- Shaft that joins two equal lever arms, one on each side of a robot leg's base, so that they swing as one. Six a year.
- Datum: middle of the shaft's length.
- Runs in two ball bearings, 12 mm bore, with inner rings 14.9 mm across. Their faces lie 17.1 and 22.1 mm from the middle on each side.
- The arms are 6 mm thick, with inner faces 34 mm from the middle and a 9 mm square hole. Each is held by a 15 mm washer and an M5 screw.
- Motion: 44° each way, slowly.
- Load: about 20 N m in all. One arm is driven, so half of it crosses the shaft to the other.
- The side walls are rolled plate; allow about 0.3 mm for them.

Half the load, 10 N m, has to cross from the driven arm to the other without slip, and both arms must stay in line. A milled square on each end does this by shape; a clamped round end would rely on friction.

The square is 8.97 mm, 0.03 mm under its hole. Its corners are trimmed by the 12 mm journal, and the step behind it seats the arm. At 10 N m the shear in the square, with its M5 thread inside, is about 70 MPa, which 7075-T6 takes easily.

Between the bearings the shaft swells to 14.5 mm. That shoulder meets only the inner rings, and its 33.9 mm length leaves 0.3 mm for the plates' tolerance.

The shaft is 79.4 mm long, so each end stops 0.3 mm inside the arm's outer face and the washer clamps the arm. It is turned and tapped, then the squares are milled.

The model, in build123d:

```python
"""Knee arm shaft."""

import math
from build123d import *

SLIDE = 0.01
RUN = 0.03
LEAD = 0.4  # lead-in chamfer of bores and shaft ends
PLATE_PLAY = 0.3
TAP_DRILL = {3: 2.5, 4: 3.3, 5: 4.2}
THREAD_DEPTH = {3: 8.5, 4: 9.5, 5: 11.5}
DRILL_DEPTH = {3: 10.5, 4: 12, 5: 14}
DRILL_POINT = 140
LARGE = (12, 21, 14.9)
BEARING_W, FLANGE = 5, 1.1
SERVO_T = 36
HORN_H = 7
HALF = SERVO_T / 2  # the side walls stand a servo's depth apart
BASE_T = 3
YAW_COLLAR_D = 14.5
CRANK_T = 8
CRANK_GAP = 1
KNEE_ARM_T = 6
SQUARE = 9
REDUCER_Z = HORN_H + CRANK_T + CRANK_GAP  # from a servo's face to its arm
KNEE_ARM_Z = HALF + REDUCER_Z
HIGH = (Align.CENTER, Align.CENTER, Align.MAX)


def spun(*points, axis=Axis.Z):
    """Revolves the profile (radius, length) about z, or about x."""
    with BuildSketch(Plane.XZ if axis == Axis.Z else Plane.XY, mode=Mode.PRIVATE) as profile:
        Polygon(*(p if axis == Axis.Z else p[::-1] for p in points), align=None)
    revolve(profile.sketch, axis)


def stepped(*steps):
    """The profile of a shaft from steps (diameter, from, to), with a chamfer on each end and on each shoulder."""
    points = [(0, steps[0][1])]
    for k, (d, start, end) in enumerate(steps):
        rise = (d - (steps[k - 1][0] if k else 0)) / 2
        fall = (d - (steps[k + 1][0] if k + 1 < len(steps) else 0)) / 2
        a, b = (min(LEAD, h / 3, (end - start) / 3) for h in (rise, fall))
        points += [(d / 2 - a, start), (d / 2, start + a)] if rise > 0 else [(d / 2, start)]
        points += [(d / 2, end - b), (d / 2 - b, end)] if fall > 0 else [(d / 2, end)]
    return [*points, (0, steps[-1][2])]


def both_ends(*steps):
    """Steps (diameter, up to) from the middle of a symmetric shaft outward, as steps from end to end."""
    half = [(d, a[1], z) for a, (d, z) in zip(steps, steps[1:])]
    return [*((d, -b, -a) for d, a, b in half[::-1]), (steps[0][0], -steps[0][1], steps[0][1]), *half]


def facing(at, out):
    """A place on a face, with z pointing out of the metal."""
    return Plane(at, z_dir=out).location


def tapped(places, d):
    """Blind threads, each in its deeper core hole."""
    r = TAP_DRILL[d] / 2
    with Locations(*places):
        Hole(d / 2, THREAD_DEPTH[d])
        Hole(r, DRILL_DEPTH[d])
        with Locations((0, 0, -DRILL_DEPTH[d])):
            Cone(0, r, r / math.tan(math.radians(DRILL_POINT / 2)), align=HIGH, mode=Mode.SUBTRACT)


def shaft(steps, thread):
    """A turned shaft along z, tapped at both ends."""
    with BuildPart() as part:
        spun(*stepped(*steps))
        tapped([facing((0, 0, steps[-1][2]), (0, 0, 1)), facing((0, 0, steps[0][1]), (0, 0, -1))], thread)
    return part.part


KNEE_SHAFT_END = KNEE_ARM_Z + KNEE_ARM_T - PLATE_PLAY
KNEE_SHAFT_STEPS = both_ends((YAW_COLLAR_D, HALF + BASE_T + FLANGE - BEARING_W - PLATE_PLAY / 2), (LARGE[0] - SLIDE, KNEE_SHAFT_END))

with BuildPart() as part:
    add(shaft(KNEE_SHAFT_STEPS, 5))
    for s in (1, -1):
        with BuildSketch(Plane.XY.offset(s * KNEE_ARM_Z)):
            Circle(LARGE[0])
            Rectangle(SQUARE - RUN, SQUARE - RUN, mode=Mode.SUBTRACT)  # the square ties both arms together
        extrude(amount=s * KNEE_ARM_T, mode=Mode.SUBTRACT)

result = part.part
```
